- Anchors the M4 jack screw that tensions a belt by drawing a motor's nut plate outward.
- Datum: the supporting plate's face, and the midpoint between two M4 threads in it, 17 apart.
- The jack screw crosses at right angles to the line of those threads, 4 above the face, through the midpoint. Its head, 4 high, bears on the outer side.
- Load: 350 N pull on the screw.
- Room: the nut plate comes within 4.5 on the inner side; a sheet guard stands 9 away on the outer side; posts begin 14 from the midpoint along the thread line.
- Inside a dry, covered belt case.
- 600 a year.

Once the screw's head is allowed for, only 9.5 is left across the block, so it has to be slim and strong. Bright 8 mm square S235 bar fits as it comes: sawn to 26, drilled in a jig and zinc-plated. The outer faces need no milling. The length stays 1 clear of each post.

The bar's middle is 4 above the plate, exactly where the jack screw runs, so its hole is central. All three holes are 4.5 clearance holes; the threads are in the neighbours. The two fixing holes stand 17 apart and don't meet the cross hole.

The weakest place is the middle, where the hole leaves 3.5 of the height. As a beam on its two screws it sees 350 × 17 / 4 = 1,490 N·mm, and 1,490 / 37 = 40 MPa. Mild steel carries that easily.

The part in CadQuery (millimetres):

```python
"""Jack block. Its seat lies on z = 0; the jack screw passes along x."""

import cadquery as cq

CLEAR = {3: 3.4, 4: 4.5, 5: 5.5, 6: 6.6}
JACK_M = 4
NUT_PLATE_T = 8
JACK_BLOCK_L = 26
JACK_BLOCK_PITCH = 17

result = (
    cq.Workplane("XY")
    .box(NUT_PLATE_T, JACK_BLOCK_L, NUT_PLATE_T, centered=(True, True, False))
    .faces(">Z")
    .workplane(origin=(0, 0, 0))
    .rarray(1, JACK_BLOCK_PITCH, 1, 2)
    .hole(CLEAR[JACK_M])
    .faces(">X")
    .workplane(origin=(0, 0, NUT_PLATE_T / 2))
    .hole(CLEAR[JACK_M])
)
```
